Design the shin member of a powered leg prosthesis. It spans 313 mm from a base plate up to the underside of a knee block. Datum: its lower end, on the axis; y is forward.

- Bottom: a round spigot, 35.2 mm in diameter and 4 mm high, enters it. Two side plates, 84 mm tall, clamp it between faces 39.5 mm apart. 10 mm cross pins at y = 8, heights 13 and 57 mm.
- Top: the block's tongue, 36.35 mm wide and 36 mm deep, enters with a close sliding fit; its collar is 35.2 mm front to back, with corners of 7 mm radius. Two cheeks clamp faces 39.5 mm apart, down to 37.5 mm below the top. 10 mm cross pins at y = 0, heights 285 and 305 mm.
- Outer side: two M3 blind rivet nuts, 5 mm shank, at y = -2, heights 210 and 234 mm.

Proof loads: 4,130 N along it; separately, 2,250 N along it together with fore-and-aft bending of 250 N m at the bottom, 229 N m at 85 mm up and 177 N m midway between the top cross pins. Two a year.

Stock 40 × 40 × 2 mm tube in 6061-T6 nearly has the right faces already, so I saw it and mill only where something fits. Just above the side plates, 229 N m on 3,535 mm³ gives 65 MPa, and the 2,250 N that comes with it adds 8 MPa over 284 mm². The 4,130 N does little in its own case: about 17 MPa over the 240 mm² left at the upper cross pin holes.

Extruded tube varies too much for clamped joints. The sides are therefore milled to 39.5 mm over the lowest 85 mm and the top 42 mm. Inside the top, the side walls are opened to 36.4 mm for 37 mm, which gives the tongue 0.05 mm of clearance and leaves walls of 1.55 mm.

The cross pin holes are reamed through both walls, so each pin bears on two. At the bottom the pins are 44 mm apart: 250 N m makes 5.7 kN, or 2.8 kN per wall. The holes' lead-in leaves 1.5 mm of the outer wall, and on 10 × 1.5 mm that is 189 MPa of bearing pressure, acceptable for a proof load even without help from clamping friction.

The top pins are loaded harder, being only 20 mm apart: 177 N m makes 8.9 kN, or 4.4 kN per wall. On the inner wall's 10 × 1.55 mm that is 286 MPa, and on the 10 × 1.3 mm that the lead-in leaves of the outer wall 340 MPa. 6061-T6 yields in bearing at about 385 MPa, so they hold without friction too, but with little to spare.

The model, in CadQuery:

```python
"""Shank tube."""

import cadquery as cq

KNEE_Z = 510
EDGE = 0.5  # edge break and lead-in
HEAD_BOSS_R = 20
CHEEK_SLEEVE_Z = (-40, -60)  # from the knee axis
PAD_TRAVEL = 2.5
BLOCK_T = 9.5
BLOCK_SPIGOT_L = 36
BLOCK_Z = KNEE_Z - HEAD_BOSS_R - PAD_TRAVEL - BLOCK_T  # top of the tube
TUBE_W, TUBE_WALL = 40, 2
TUBE_SEAT_W, TUBE_SEAT_L = 39.5, 42  # milled under the cheeks and gussets, so that no fit depends on the extrusion's tolerance
TUBE_SOCKET, TUBE_SOCKET_R, TUBE_SOCKET_L = (36.4, 35.8), 6.5, BLOCK_SPIGOT_L + 1  # the side walls are milled inside to fit the knee block
SLEEVE_D = 10
BASE_Z = 165
TUBE_L = BLOCK_Z - BASE_Z
GUSSET_H = 84
GUSSET_SEAT_L = GUSSET_H + 1
GUSSET_SLEEVE_Y = 8
GUSSET_SLEEVE_Z = (13, 57)
HOLDER_Z = 387
HOLDER_SCREW_Y = -2
HOLDER_SCREW_Z = 12
RIVET_NUT_D = 5
SIDES = (1, -1)

# (y, z) on the +X face
TUBE_SLEEVES = [(GUSSET_SLEEVE_Y, z) for z in GUSSET_SLEEVE_Z] + [(0, KNEE_Z + z - BASE_Z) for z in CHEEK_SLEEVE_Z]
TUBE_NUT_HOLES = [(HOLDER_SCREW_Y, HOLDER_Z - BASE_Z + s * HOLDER_SCREW_Z) for s in SIDES]

TUBE_SEATS = [(0, GUSSET_SEAT_L), (TUBE_L - TUBE_SEAT_L, TUBE_L)]


def tube_socket():
    return (
        cq.Workplane("XY", origin=(0, 0, TUBE_L - TUBE_SOCKET_L))
        .box(*TUBE_SOCKET, TUBE_SOCKET_L, centered=(True, True, False))
        .edges("|Z")
        .fillet(TUBE_SOCKET_R)
    )


part = (
    cq.Workplane("XY")
    .rect(TUBE_W, TUBE_W)
    .rect(TUBE_W - 2 * TUBE_WALL, TUBE_W - 2 * TUBE_WALL)
    .extrude(TUBE_L)
)
for low, high in TUBE_SEATS:
    part = part.cut(
        cq.Workplane("XY", origin=(0, 0, low))
        .pushPoints([(s * (TUBE_SEAT_W + TUBE_WALL) / 2, 0) for s in SIDES])
        .rect(TUBE_WALL, TUBE_W)
        .extrude(high - low)
    )
part = part.cut(tube_socket())

side = cq.Workplane("YZ", origin=(TUBE_W / 2, 0, 0))
part = part.copyWorkplane(side).pushPoints(TUBE_SLEEVES).cskHole(SLEEVE_D, SLEEVE_D + 2 * EDGE, 90)
part = part.copyWorkplane(side).pushPoints(TUBE_NUT_HOLES).hole(RIVET_NUT_D, TUBE_WALL)

result = part
```
